- Locks a male insert in a coupling's round mouth; one thumb press frees it.
- Datum: mouth plane y=0, rearward; flow axis z=0, z up. All mm.
- Housing: mouth ø7.6. Cross slot y=2.15–4.15, open at top and bottom (z=−6.4), 9.8 wide above z=0 and 10.6 below. Thumb recess y=0.8–15.9, 10.3 wide as far as y=4.8, then swept in on radius 17.1 to a round tip of radius 2.3, over a barrel with its top at z=4.65. Boss ø3.2 at y=12.5, top z=6.5, with a hole ø1.6 down to z=4.3.
- Insert: shoulder ø7.3, led by its slimmer nose; groove ø5.8, from y=4.04 forward 2.3 when locked.
- Return spring: ø3.8, at y=7.5 on z=4.3; 1.7 N at 3.2 long, 3.1 N at 2.1, solid at 1.9.
- Insert pulls with up to 31 N. Thumb force under 15 N. Must stay captive.
- Wiped with ethanol and bleach, 0–49 °C.
- Yearly need: 100,000.

Pad and locking plate are one moulding. The plate is a stirrup 1.9 mm thick. Its lower edge sits at z=−3.0, 0.65 mm inside the insert's shoulder, and its back face passes the pull to the slot's front wall. A 32 degree ramp on the front lets the insert push it down.

Travel is 1.1 mm, which puts the edge 0.3 mm outside the mouth. Ribs under the pad then land on the barrel, before the spring goes solid.

Barbs on the plate's edges catch 0.25 mm a side under the slot's shoulders. To pass the slot, the 0.6 mm legs spring in once, at an estimated 2.5% strain. PEEK takes that; glass-filled PP, which breaks at about 3%, leaves little margin.

A 1.4 mm pin slides in the rear boss and steadies the pad. A 2.8 mm peg centres the spring. The mould parts at the pad's lower edge, and a slide forms the plate's front, barbs and aperture.

CAD program (CadQuery, mm):

```python
"""Latch."""

from math import cos, radians, sin, sqrt, tan
import cadquery as cq

HEIGHT = 15.5
DRAFT = 0.6
PLAY = 0.2
HALF_WIDTH = 6.1
SEAM_Y = 16.9
SWEEP_Y, SWEEP_R, TIP_R = 4.8, 18.0, 3.2
GUARD_WALL = 0.8
CORNER_R = 0.4
MOUTH_D = 7.6
SLOT_Y, SLOT_WIDTH = 3.15, 2.0
SLOT_HALF = 4.9
BARREL_R = 4.65
POCKET_Z = 4.3
LATCH_TRAVEL, LATCH_BITE, APERTURE_D, RAMP_ANGLE = 1.1, 0.8, 8.4, 32
PLATE_THICKNESS, PLATE_FOOT_Z = 1.9, -4.5
PAD_Z, PAD_RISE, PAD_WALL, PAD_BLEND, CREASE_BLEND = 7.85, 4.9, 0.7, 0.3, 0.9
PAD_CREASE, PAD_STEP, PAD_EDGE = (3.2, -0.25), (3.7, -0.75), (5.4, -1.65)
PAD_INSET = 1.15
NOTCH_WIDTH, NOTCH_HEIGHT, NOTCH_ANGLE, STOP_RIB = 8.4, 1.4, 40, 0.6
BARB, BARB_LAND, BARB_LENGTH, APERTURE_TOP, LEG_ROOT_R = 0.35, 0.2, 1.6, 5.0, 0.7
LATCH_SPRING_Y, PAD_SEAT_Z, PEG_D, PEG_LENGTH, BACK_RIB_END = 7.5, 7.5, 2.8, 0.6, 5.2
GUIDE_Y = 12.5
GUIDE_PIN_D = 1.4
LATCH_SPRING = dict(wire=0.35, outer=3.8, active_coils=2.5, free_length=4.5, fitted_length=round(PAD_SEAT_Z - POCKET_Z, 2))
PAD_FOOT_Z = BARREL_R + LATCH_TRAVEL
PLATE_FRONT, PLATE_BACK = SLOT_Y - PLATE_THICKNESS / 2, SLOT_Y + PLATE_THICKNESS / 2


def across(y):
    """The plane square to the flow axis at y: its x is X, its y is Z, and it faces the mouth."""
    return cq.Workplane("XZ", origin=(0, y, 0))


def boat(z, inset, front, corner):
    """Plan of the guard, the housing's wall round the pad, at height z: straight flanks that sweep in to a round tip."""
    half = HALF_WIDTH - inset
    sweep_centre = cq.Vector(HALF_WIDTH - SWEEP_R, SWEEP_Y)
    tip_centre = cq.Vector(0, SWEEP_Y + sqrt((SWEEP_R - TIP_R) ** 2 - sweep_centre.x**2))
    meet = tip_centre + (tip_centre - sweep_centre).normalized() * (TIP_R - inset)
    return (
        cq.Workplane(origin=(0, 0, z))
        .moveTo(-half, SWEEP_Y)
        .lineTo(-half, front + corner)
        .tangentArcPoint((corner, -corner))
        .lineTo(half - corner, front)
        .tangentArcPoint((corner, corner))
        .lineTo(half, SWEEP_Y)
        .tangentArcPoint((meet.x, meet.y), relative=False)
        .tangentArcPoint((-meet.x, meet.y), relative=False)
        .tangentArcPoint((-half, SWEEP_Y), relative=False)
        .close()
    )


def pad_top(y):
    return PAD_Z + (y - GUARD_WALL) * tan(radians(PAD_RISE))


def pad_shape(inset, sunk):
    """A crowned band between two facets that rises rearward, inset from the guard's plan and sunk below the pad's top."""
    rising = cq.Plane(
        origin=(0, GUARD_WALL, PAD_Z - sunk),
        xDir=(1, 0, 0),
        normal=(0, -cos(radians(PAD_RISE)), -sin(radians(PAD_RISE))),
    )
    facet = [PAD_STEP, PAD_EDGE, (PAD_EDGE[0], -PAD_Z)]
    roof = (
        cq.Workplane(rising)
        .workplane(offset=-SEAM_Y)
        .moveTo(-PAD_CREASE[0], PAD_CREASE[1])
        .threePointArc((0, 0), PAD_CREASE)
        .polyline(facet + [(-x, y) for x, y in reversed(facet)], includeCurrent=True)
        .close()
        .extrude(2 * SEAM_Y)
        .edges(cq.selectors.ParallelDirSelector(rising.zDir))
        .filter(lambda e: rising.toLocalCoords(e.Center()).y > PAD_EDGE[1] + PAD_BLEND)
        .fillet(CREASE_BLEND)
    )
    return (
        boat(PAD_FOOT_Z, inset, GUARD_WALL + PLAY, CORNER_R)
        .extrude(PAD_Z, taper=DRAFT)
        .intersect(roof)
        .faces()
        .filter(lambda f: abs(f.normalAt().z) < 0.1)
        .edges()
        .filter(lambda e: e.BoundingBox().zmin > PAD_FOOT_Z + PAD_BLEND)
        .fillet(PAD_BLEND)
    )


def pad_hollow():
    """The room under the pad behind the plate, less the second stop rib and the spring's seat and peg."""
    hollow = (
        pad_shape(PAD_INSET + PAD_WALL, PAD_WALL)
        .cut(across(0).rect(2 * SEAM_Y, 2 * SEAM_Y).extrude(-PLATE_BACK))
        .cut(
            cq.Workplane(origin=(0, 0, PAD_FOOT_Z))
            .box(STOP_RIB, BACK_RIB_END, PAD_Z, centered=(True, False, False))
        )
    )
    for d, z in ((LATCH_SPRING["outer"], PAD_SEAT_Z), (PEG_D, PAD_SEAT_Z - PEG_LENGTH)):
        hollow = hollow.cut(cq.Workplane(origin=(0, LATCH_SPRING_Y, z)).circle(d / 2).extrude(PAD_Z))
    return hollow


def pad_notch():
    """The opening under the pad's front edge, on both sides of the stop rib."""
    foot, top = NOTCH_WIDTH / 2, NOTCH_WIDTH / 2 - NOTCH_HEIGHT / tan(radians(NOTCH_ANGLE))
    side = (
        across(0)
        .polyline([
            (STOP_RIB / 2, PAD_FOOT_Z),
            (foot, PAD_FOOT_Z),
            (top, PAD_FOOT_Z + NOTCH_HEIGHT),
            (STOP_RIB / 2, PAD_FOOT_Z + NOTCH_HEIGHT),
        ])
        .close()
        .extrude(-PLATE_FRONT)
    )
    return side.union(side.mirror("YZ"))


def plate_back():
    """The plate's locking face, drafted toward its foot."""
    return cq.Plane(
        origin=(0, PLATE_BACK, PAD_FOOT_Z),
        xDir=(1, 0, 0),
        normal=(0, -cos(radians(DRAFT)), sin(radians(DRAFT))),
    )


half, edge_z = SLOT_HALF - PLAY / 2, LATCH_BITE - MOUTH_D / 2

# A stirrup whose lower edge stands into the bore; its long thin legs spring in to let the two barbs down the slot
plate = (
    across(PLATE_FRONT)
    .moveTo(-half, PAD_FOOT_Z)
    .lineTo(-half, PLATE_FOOT_Z + half)
    .threePointArc((0, PLATE_FOOT_Z), (half, PLATE_FOOT_Z + half))
    .lineTo(half, PAD_FOOT_Z)
    .close()
    .extrude(-SLOT_WIDTH)
)
barb = (
    across(PLATE_FRONT)
    .polyline([(APERTURE_D / 2, -BARB_LENGTH), (half + BARB, -BARB_LAND), (half + BARB, 0), (APERTURE_D / 2, 0)])
    .close()
    .extrude(-SLOT_WIDTH)
)
aperture_r = APERTURE_D / 2
aperture = (
    across(PLATE_FRONT)
    .moveTo(-aperture_r, APERTURE_TOP)
    .lineTo(-aperture_r, edge_z + aperture_r)
    .threePointArc((0, edge_z), (aperture_r, edge_z + aperture_r))
    .lineTo(aperture_r, APERTURE_TOP)
    .threePointArc((aperture_r - LEG_ROOT_R, APERTURE_TOP + LEG_ROOT_R), (aperture_r - 2 * LEG_ROOT_R, APERTURE_TOP))
    .lineTo(2 * LEG_ROOT_R - aperture_r, APERTURE_TOP)
    .threePointArc((LEG_ROOT_R - aperture_r, APERTURE_TOP + LEG_ROOT_R), (-aperture_r, APERTURE_TOP))
    .close()
    .extrude(-SLOT_WIDTH)
)
plate = (
    plate.union(barb)
    .union(barb.mirror("YZ"))
    .cut(aperture)
    .cut(cq.Workplane(plate_back()).rect(2 * HEIGHT, 2 * HEIGHT).extrude(-SLOT_WIDTH))
)

# Ramp on which the insert cams the plate down; it follows the aperture, so the insert meets it at the bottom
ramp_r, ramp_z = (APERTURE_D - PLAY) / 2, (APERTURE_D - PLAY - MOUTH_D) / 2
ramp_half = sqrt(ramp_r**2 - ramp_z**2)
ramp_outline = (
    across(PLATE_FRONT)
    .moveTo(-ramp_half, 0)
    .threePointArc((0, ramp_z - ramp_r), (ramp_half, 0))
    .close()
    .val()
)
ramp = cq.Solid.extrudeLinear(
    ramp_outline, [], cq.Vector(0, cos(radians(RAMP_ANGLE)), sin(radians(RAMP_ANGLE))) * SLOT_WIDTH
)
plate = plate.cut(cq.Workplane(obj=ramp))

pin_end = POCKET_Z + LATCH_TRAVEL + PLAY
guide_pin = (
    cq.Workplane(origin=(0, GUIDE_Y, pin_end))
    .circle(GUIDE_PIN_D / 2)
    .extrude(pad_top(GUIDE_Y) - PAD_WALL / 2 - pin_end)
)

result = pad_shape(PAD_INSET, 0).cut(pad_hollow()).cut(pad_notch()).union(plate).union(guide_pin)
```
